- The upright front of a low hood on a carrier's covers. It closes the hood just behind a lidar.
- Datum: the lidar's axis, at the top of the covers; distances run backward.
- The hood's two side halves begin at 72 mm. There they are 150 mm to each side of the centreline, narrowing forward at 45 degrees, and 32 mm high. They draw off sideways. A 1 mm seam is wanted.
- A flat lid will be welded inside the part's top edge.
- The front cover's top, 1.5 mm thick, has a slot 54 mm wide running back from the lidar. The slot must look closed, yet that cover has to draw off forward past this part.
- The lidar's head reaches 24 mm back.
- An M5 earth screw is needed on the front.
- Seen by customers; only knocks. 120 a year.

The side halves already point inward at 45 degrees, so I carry their line on and close it with a flat front 244 mm wide, 44 mm behind the lidar's axis. It is one strip of 1.5 mm DC01, 32 mm high, with two 45 degree bends, laser-cut and painted. Ends cut square would leave a seam of 2.9 mm to the side halves, not 1, because their inner corners reach the seam first. So each end runs 1.5 mm further on its outer face and is ground straight across, 71 mm behind the lidar's axis. Its sharp outer edge is broken before painting. That leaves 1 mm fore and aft, 1.4 along the slope, and the halves still draw off sideways.

The slot is the harder part. A loose filler would need its own screws, so I bend a tongue forward from the wall's lower edge. It is 52 mm wide, with 1 mm free on each side, and lies level with the cover's top. It ends 27 mm from the lidar's axis, 3 short of the head. Because the slot is open toward the rear, the front cover slides off round the tongue. The wall is cut away beside the tongue, so that its bend doesn't tear.

A 5.5 mm hole, 110 mm off centre, takes the earth screw. Paint would insulate it, so I have a 12 mm circle round the hole masked on the inside, where the earth lead's lug needs bare steel. Once the lug is tight, a smear of grease keeps that steel from rusting.

The part in OpenSCAD (millimetres):

```openscad
// Nose wall. Its tongue fills the slot in the front cover's top, behind the lidar.
//
// The origin is the robot's centre, at the top of the covers; x runs backward, and the lidar's axis is at x = -392.

$fn = 96;
eps = 0.1;

CLEAR_M5 = 5.5;
LENGTH = 860;
SKIN = 1.5;
END = LENGTH / 2;
TOP = 231;
HEIGHT = 306;
SEAM_TOP = 320;
SEAM_GAP = 1;
DECK_T = 8;
FACING_T = 2;
ADAPTER_T = 6;
OVERRUN = 2;
FINGER = 25;
DECK_Z = HEIGHT - FACING_T - DECK_T;
ADAPTER_Z = DECK_Z - ADAPTER_T;
HOOD_FRONT = -348;
HOOD_SIDE = 185;
HOOD_CHAMFER = 63;
HOOD_TOP = ADAPTER_Z - OVERRUN - FINGER;  // ISO 13854: room for a finger under the lifting deck's adapter plate, even with the deck on its lower stop
EARTH_Y = -110;
EARTH_Z = 251;
LIDAR_X = 392;
LIDAR_WINDOW = 54;

half = LIDAR_WINDOW / 2 - 1;
high = HOOD_TOP - TOP;
spare = 20;  // extra length of the bent strips, cut off at their ends

// Half the hood's width on its front chamfer at x.
function hood_half(x) = HOOD_SIDE - HOOD_CHAMFER + x - HOOD_FRONT;

// A bent strip along the inside of a convex outline; radius is the one inside the bends.
module folded(t, radius) {
    difference() {
        offset(r = radius + t) offset(delta = -radius - t) children();
        offset(r = radius) offset(delta = -radius - t) children();
    }
}

module nose_section() {
    x = -SEAM_TOP + spare;  // past the seam; the ends are cut back to it
    difference() {
        folded(SKIN, SKIN)
            polygon([
                [x, hood_half(x)],
                [HOOD_FRONT, hood_half(HOOD_FRONT)],
                [HOOD_FRONT, -hood_half(HOOD_FRONT)],
                [x, -hood_half(x)]
            ]);
        // the ends are ground straight across, so that the side halves draw off past them
        translate([-SEAM_TOP - SEAM_GAP, -END])
            square([SEAM_TOP + SEAM_GAP, 2 * END]);
    }
}

// Drawn with z as its y.
module tongue_section() {
    front = -LIDAR_X + LIDAR_WINDOW / 2;
    back = HOOD_FRONT + SKIN;
    intersection() {
        folded(SKIN, SKIN)
            translate([front - spare, -SKIN])
                square([back - front + spare, high + SKIN + spare]);
        translate([front, -SKIN])
            square([back - front, high + SKIN]);
    }
}

difference() {
    union() {
        difference() {
            linear_extrude(high) nose_section();
            translate([-END, -half - SKIN, -eps])
                cube([END, 2 * (half + SKIN), 2 * SKIN + eps]);
        }
        rotate([90, 0, 0])
            linear_extrude(2 * half, center = true) tongue_section();
    }
    // earth screw; a 12 mm circle round it is masked from the paint on the inside
    translate([HOOD_FRONT, EARTH_Y, EARTH_Z - TOP])
        rotate([0, 90, 0])
            cylinder(d = CLEAR_M5, h = 2 * SKIN + 2 * eps, center = true);
}
```
